Where a centrifuge's motor shaft rises through the floor of the spill bowl, something must keep blood and cleaning fluid off the motor. Heights are from the underside of the bowl's floor, which is 1.5 mm thick with an 84 mm hole. The motor, 62 mm across, reaches up to 8 mm through the hole. Its 14 mm shaft carries a rotor hub, 24 mm across, whose underside is at 15 mm. Motor and shaft float on soft mounts and may stray 2 mm sideways; nothing may touch them. The spinning rotor sucks upward on whatever lies beneath it. The part is fitted by hand, without tools, and wiped with 70% ethanol. 3,000 are needed a year.

The part has to grip a sheet edge, seal it and go in by hand, which points to a one-piece rubber grommet with a raised cap. EPDM stands water and ethanol.

The groove is 0.9 mm wide for the 1.5 mm floor, and its root is 0.3 mm larger in radius than the hole, so it seals on both faces and on the edge. The lower lip reaches only 2 mm past the hole and can be pushed through; the upper one reaches 4 mm.

The cap rises to 12.5 mm, 2.5 mm below the hub, and falls 1 mm toward its edge to shed liquid. Its 19 mm neck leaves 2.5 mm round the shaft and lies under the hub, so drops from the hub's rim land outside it. The wall stands about 6 mm from the motor's side. The crown is 3 mm thick to resist the suction, which leaves only about 0.7 mm above the motor; how far it lifts is to be tested.

The model, in build123d:

```python
"""Boot. A grommet in the bowl's floor and a cap that sheds spills; it stands clear of the swaying motor, and its neck lies under the hub."""

from build123d import *

BOWL_T = 1.5
BOWL_HOLE = 84
BOOT_T, BOOT_H, BOOT_FALL, BOOT_HOLE, BOOT_PRESS = 3, 12.5, 1, 19, 0.3  # stiff and low, since the rotor's suction draws it toward the hub


def outline(*corners):
    """A face through corners (x, y) or (x, y, radius)."""
    with BuildSketch() as sketch:
        add(Face(Wire.make_polygon([c[:2] for c in corners])))
        for x, y, radius in (c for c in corners if len(c) == 3):
            fillet(sketch.vertices().sort_by_distance((x, y, 0))[0], radius)
    return sketch.face()


def turned(*corners, arc=360):
    """A profile (r, z) revolved about z; an arc lies evenly about -y."""
    return Solid.revolve(Plane.XZ * outline(*corners), arc, Axis.Z).rotate(Axis.Z, -90 - arc / 2)


hole, neck, crown = BOWL_HOLE / 2, BOOT_HOLE / 2, BOOT_H - BOOT_FALL
groove = [(hole + 4, BOWL_T - BOOT_PRESS), (hole + BOOT_PRESS, BOWL_T - BOOT_PRESS), (hole + BOOT_PRESS, BOOT_PRESS), (hole + 2, BOOT_PRESS)]
with BuildPart() as boot:
    add(turned((neck, BOOT_H), (hole - 2, crown, 5), (hole - 0.5, 3.5, 1.5), (hole + 4, 2.5), *groove, (hole + 1.5, -1.5), (hole - 1.5, -1.5),
               (hole - 2 - BOOT_T, crown - BOOT_T, 5 - BOOT_T), (neck, BOOT_H - BOOT_T)))

result = boot.part
```
